- Carries one end of a gear shaft in a robot's arm, and lets a fitter set the gears' play from outside with the oil room closed.
- Datum: the floor of a 64 mm H7 bore in the housing. The wall behind it is 5 mm thick and has a 17.5 mm hole on the bore's axis.
- It holds the outer ring of a roller bearing, 52 mm across and 15 mm wide, which starts 6 mm from the floor.
- The gears have 25 degree teeth. Their centre distance must be adjustable by up to 0.2 mm each way, then locked.
- Radial load up to 20 kN; no oil may leak.
- 6,000 a year, two per robot.

Turning an off-centre seat is the simplest fine adjustment here. The bearing's bore lies 0.2 mm off the axis of the 64 mm outside. Ten degrees of turn from the middle move the shaft by 0.035 mm and change the play by 0.03 mm, which a hand can set.

The ring is closed at the back, so only a stem leaves the oil room. An O-ring groove, 4 mm wide and 59.2 mm at its root, seals the outside. The M16 x 1.5 stem stands 14 mm beyond the wall, enough for a thin lock nut and for flats 11 mm apart. The flats lie along the throw, but they look the same after half a turn, so they don't show which way it points. With the flats alone, a ring could go in half a turn wrong, which sets its end of the shaft 0.4 mm out of place and moves it the wrong way. So the stem's end has a drilled dot, 2 mm across and 1 mm deep, 5 mm from the stem's axis on the side to which the bearing's bore is offset. In the middle of the adjustment, the dots of both rings point toward the motor that drives the shaft.

About 6 mm of metal surrounds the bearing, and 20 kN presses on the housing with 22 MPa. C45 is enough; it is turned and ground.

The model, in build123d:

```python
"""Eccentric ring. z = 0 is the stem's free end; the floor of the housing's bore lies at z = 19, and the ring opens toward +z. The throw points to +x."""

import math
from typing import NamedTuple
from build123d import *

Z = Vector(0, 0, 1)
CUT = Mode.SUBTRACT
TAPER = 1 / 10  # of taper sockets, on the diameter


class Seat(NamedTuple):
    """Round faces, recesses or bores with their floors at points, open toward way."""
    points: list
    way: Vector
    d: float
    height: float
    hole: float = 0  # diameter that is open before the cut
    lead: float = 0  # lead-in chamfer of a fitting bore


class Pad(NamedTuple):
    """A flat face within an outline, at a level on an axis; height is signed and points to the open side."""
    axis: str
    shape: list
    level: float
    height: float
    band: float = 1000  # width of the rim, where the middle is open


class Holes(NamedTuple):
    """Drilled holes with their mouths at points; tapped thread deep, or reamed."""
    points: list
    way: Vector
    d: float
    depth: float
    thread: float = 0
    pitch: float = 0
    ream: bool = False


class Cone(NamedTuple):
    """Taper sockets with their mouths, d across, at points."""
    points: list
    way: Vector
    d: float
    depth: float


class Shaft(NamedTuple):
    """A turned piece along z from 0: steps of (diameter, length) outside and inside. cones give the end diameter of the steps that taper."""
    outside: list
    inside: list = []
    chamfer: float = 0.5
    cones: dict = {}

    @property
    def length(self):
        return sum(length for d, length in self.outside)


class Bearing(NamedTuple):
    name: str
    bore: int
    outside: int
    width: int


def xyz(axis, u, v, level):
    """The point (u, v) of a drawing square to an axis: (y, z) for x, (x, z) for y, (x, y) for z."""
    return Vector({"x": (level, u, v), "y": (u, level, v), "z": (u, v, level)}[axis])


def polar(radius, angle, centre=(0, 0)):
    return centre[0] + radius * math.cos(math.radians(angle)), centre[1] + radius * math.sin(math.radians(angle))


def bearing_of(a, b):
    return math.degrees(math.atan2(b[1] - a[1], b[0] - a[0]))


def facing(at, way, across=None):
    """A place with its z along way and its x along across."""
    return Plane(origin=at, z_dir=way, x_dir=across).location


def rounded(*corners):
    """An outline, as a chain of circles (u, v, r), from corners (u, v, radius) in counter-clockwise order."""
    circles = []
    for before, (u, v, r), after in zip(corners[-1:] + corners, corners, corners[1:] + corners[:1]):
        come, go = bearing_of(before, (u, v)), bearing_of((u, v), after)
        turn = (go - come + 180) % 360 - 180
        r = math.copysign(r, turn)
        circles.append((*polar(r / math.cos(math.radians(turn / 2)), come + turn / 2 + 90, (u, v)), r))
    return circles


def oblong(u0, u1, v0, v1, r):
    return rounded((u0, v0, r), (u1, v0, r), (u1, v1, r), (u0, v1, r))


COUNTER_BEARING = Bearing("cylindrical roller bearing NJ205", 25, 52, 15)
GROOVE_DEPTH = 2.4
GROOVE_WIDTH = 4
ECCENTRIC_SEAT, THROW = 64, 0.2
ECCENTRIC_STEM = 19
ECCENTRIC_FLOOR = 6
ECCENTRIC_GROOVE = ECCENTRIC_SEAT - 2 * GROOVE_DEPTH
ECCENTRIC = Shaft([(16, ECCENTRIC_STEM - 3), (13.75, 3), (ECCENTRIC_SEAT - 0.1, 2), (ECCENTRIC_GROOVE, GROOVE_WIDTH), (ECCENTRIC_SEAT - 0.01, 14)])


def belt(shape):
    """Each circle of a chain with the angles at which a belt runs on and off it; a negative radius is a hollow."""
    off = [bearing_of(a, b) - math.degrees(math.acos((a[2] - b[2]) / math.dist(a[:2], b[:2]))) for a, b in zip(shape, shape[1:] + shape[:1])]
    return [(circle, come, come + (go - come) % 360 - (360 if circle[2] < 0 else 0)) for circle, come, go in zip(shape, off[-1:] + off, off)]


def wire(axis, shape, level):
    """The outline round a chain of circles."""
    if len(shape) == 1:
        return Wire.make_circle(shape[0][2], Plane(xyz(axis, *shape[0][:2], level), xyz(axis, 1, 0, 0), xyz(axis, 0, 0, 1)))
    arcs = [[xyz(axis, *polar(circle[2], angle, circle), level) for angle in (come, (come + go) / 2, go)] for circle, come, go in belt(shape)]
    return Wire([edge for arc, after in zip(arcs, arcs[1:] + arcs[:1]) for edge in (Edge.make_three_point_arc(*arc), Edge.make_line(arc[2], after[0]))])


def prism(axis, shape, start, end, edge=0, draft=0, both=False):
    """An outline extruded from start to end; it narrows by draft degrees, and its far edge (or both) is rounded."""
    way = xyz(axis, 0, 0, end - start)
    solid = Solid.extrude(Face(wire(axis, shape, start)), way)
    if draft:
        walls = [face for face in solid.faces() if abs(face.normal_at().dot(way)) < 1e-4]
        solid = solid.draft(walls, Plane(xyz(axis, 0, 0, start), z_dir=way), draft)
    levels = (start, end) if both else (end,)
    rims = [e for e in solid.edges() if any(abs(e.center().dot(xyz(axis, 0, 0, 1)) - level) < 1e-4 for level in levels)]
    return solid.fillet(edge, rims) if edge else solid


def section(profile):
    """A half section in the XZ plane from corners (r, z) or (r, z, fillet)."""
    face = Face(Wire.make_polygon([(p[0], 0, p[1]) for p in profile]))
    for r, z, radius in (p for p in profile if len(p) == 3):
        face = face.fillet_2d(radius, [face.vertices().sort_by_distance((r, 0, z))[0]])
    return face


def drill_point(d):
    """The length of a twist drill's point; drills over 25 are flat."""
    return d / 2 * math.tan(math.radians(31)) * (d <= 25)


def cone_line(cone):
    """Corners (r, z) of a taper socket, from its chamfered mouth."""
    return [(cone.d / 2 + 0.5, 0), *[((cone.d - TAPER * z) / 2, -z) for z in (0.5, cone.depth)]]


def cutters(feature):
    """The metal that a machined feature takes away."""
    if isinstance(feature, Pad):
        return [prism(feature.axis, feature.shape, feature.level, feature.level + feature.height)]
    r = feature.d / 2
    if isinstance(feature, Seat):
        mouth = [(r, feature.height - feature.lead), (r + feature.lead, feature.height)] if feature.lead else [(r, feature.height)]
        profile = list(dict.fromkeys([(0, 0), (r, 0), *mouth, (0, feature.height)]))
    elif isinstance(feature, Cone):
        profile = [(0, 0), *cone_line(feature), (0, -feature.depth)]
    else:
        core = r - feature.pitch / 2
        thread = [(r, -feature.thread), (core, -feature.thread)] if feature.thread else []
        profile = [(0, 0), (r, 0), *thread, (core, -feature.depth), (0, -feature.depth - drill_point(2 * core))]
    tool = Solid.revolve(section(profile), 360, Axis.Z)
    return [facing(p, feature.way) * tool for p in feature.points]


def machine(features):
    """Cuts features from the part that is being built."""
    if features:
        add([solid for feature in features for solid in cutters(feature)], mode=CUT, clean=False)


def steps_line(steps, chamfer_size, outward, cones=None):
    """Corners (r, z) of a stepped shaft (outward 1) or bore (-1), chamfered where an edge stands out."""
    line, z = [], 0
    ends = [(cones or {}).get(k, d) for k, (d, length) in enumerate(steps)]
    for k, (d, length) in enumerate(steps):
        drop = [outward * (d - ends[k - 1]) / 2 if k else d, outward * (ends[k] - steps[k + 1][0]) / 2 if steps[k + 1:] else d]
        first, last = (chamfer_size if fall >= chamfer_size else 0 for fall in drop)
        slope = (ends[k] - d) / 2 / length
        line += [(d / 2 - outward * first, z), (d / 2 + slope * first, z + first),
                 (ends[k] / 2 - slope * last, z + length - last), (ends[k] / 2 - outward * last, z + length)]
        z += length
    return list(dict.fromkeys(line))


def shaft_section(shaft):
    outside = steps_line(shaft.outside, shaft.chamfer, 1, shaft.cones)
    inside = steps_line(shaft.inside, shaft.chamfer, -1) or [(0, 0), (0, outside[-1][1])]
    return section(outside + inside[::-1])


ECCENTRIC_CUTS = [Seat([(THROW, 0, ECCENTRIC_STEM + ECCENTRIC_FLOOR)], Z, COUNTER_BEARING.outside, ECCENTRIC.outside[-1][1], lead=0.5),
                  Seat([(THROW, 0, ECCENTRIC_STEM + ECCENTRIC_FLOOR - 2)], Z, 44, 2),
                  *[Pad("z", oblong(-18, 18, *span, 7), 5, -6) for span in ((-21, -5.5), (5.5, 21))],  # flats, along the throw
                  Holes([(5, 0, 0)], -Z, 2, 1)]  # dot in the stem's end, on the side to which the throw points
shaft = ECCENTRIC
features = ECCENTRIC_CUTS

with BuildPart() as piece:
    revolve(shaft_section(shaft), Axis.Z)
    machine(features)

result = piece.part
```
